This shaft hangs in a resin tank and turns two stirring blades. Heights are from the lid's top face, up positive.

- Lip seal for a 15 mm shaft: 0 to 7.
- Two ball bearings, bore 15, lying together from 11 to 29.
- Drive sleeve, bore 15, resting on the upper bearing's inner ring from 29 up. A 4 mm cross pin passes through it at 34.5. The motor's own shaft comes down inside it to 42.
- Tank: the straight wall ends at -318 and the floor is at -360.
- Blades: two, 110 wide, 40 high and 3 thick, each with two 5.5 mm holes 20 apart, one above the other.
- Torque: 12 N m, 15 at peak, at 47 rpm. Tank pressure of 3 bar pushes the shaft up.
- Filled epoxy resin, cleaned with solvent.
- 200 a year.

From the sleeve to the lower blade, one plain diameter is simplest: 304 bar, turned and then ground to 14.98, which also gives the lip seal a smooth track.

The length is 350. The top ends at 41.5, half a millimetre under the motor's shaft, and the foot at -308.5, above the tank's cone.

Pressure lifts the shaft with 0.3 × 177 = 53 N. A retaining-ring groove, 14.3 across, sits directly under the lower bearing and stops it. The pinned sleeve above stops it from dropping.

Each blade sits on a milled flat, 5.5 from the axis and 40.4 long, centred at -188.5 and -286.5. Two M5 holes go right through at each. The upper flat's top hole is the weakest place under full torque. Counted as a 13 mm round with a 5 mm hole, its modulus is about 290 mm³, so 15,000 / 290 = 52 MPa.

The bearings lie close together above a long overhang, so this shaft suits slow stirring only.

CAD program (OpenSCAD, mm):

```openscad
// Stirrer shaft. It hangs down from its top at z = 0, which is 41.5 above the lid's top face.
//
// LID_Z, LID_TOP, SLEEVE_Z and STIR_TOP are heights from a level 98 below that face.

$fn = 96;
eps = 0.01;

TANK_HIGH = 80;
RIM_T = 8;
LID_T = 10;
LID_Z = TANK_HIGH + RIM_T;
LID_TOP = LID_Z + LID_T;
STIR_D = 15;
STIR_BEARING = [32, 9];
NECK_SHOULDER = 11;
STIR_CLIP = [14.3, 1.1];
SHAFT_PLAY = 0.02;
SLEEVE_Z = LID_TOP + NECK_SHOULDER + 2 * STIR_BEARING[1];
STIR_L = 350;
STIR_PIN_DOWN = 7;
STIR_FLAT = 5.5;
STIR_TOP = SLEEVE_Z + 12.5;
BLADE = [110, 40, 3];
BLADE_DOWN = [230, 328];
BLADE_HOLES = 20;

// A hole towards the front, from height z on a face at the given y.
module drill(d, depth, y, z) {
    translate([0, y + eps, z])
        rotate([90, 0, 0])
            cylinder(d = d, h = depth + 2 * eps);
}

module clip_groove(groove, top) {
    d = groove[0];
    w = groove[1];
    rotate_extrude()
        translate([d / 2, top - w])
            square([d / 2, w]);
}

r = (STIR_D - SHAFT_PLAY) / 2;

difference() {
    rotate_extrude()
        polygon([
            [0, -STIR_L], [r - 1, -STIR_L], [r, 1 - STIR_L],
            [r, -0.5], [r - 0.5, 0], [0, 0]
        ]);

    clip_groove(STIR_CLIP, LID_TOP + NECK_SHOULDER - STIR_TOP);
    drill(4, STIR_D, STIR_D / 2, -STIR_PIN_DOWN);

    for (z = BLADE_DOWN) {
        translate([-STIR_D, STIR_FLAT, -z - BLADE[1] / 2 - 0.2])
            cube([2 * STIR_D, STIR_D - STIR_FLAT, BLADE[1] + 0.4]);
        for (side = [-1, 1])
            drill(5, STIR_D, STIR_FLAT, -z + side * BLADE_HOLES / 2);
    }
}
```
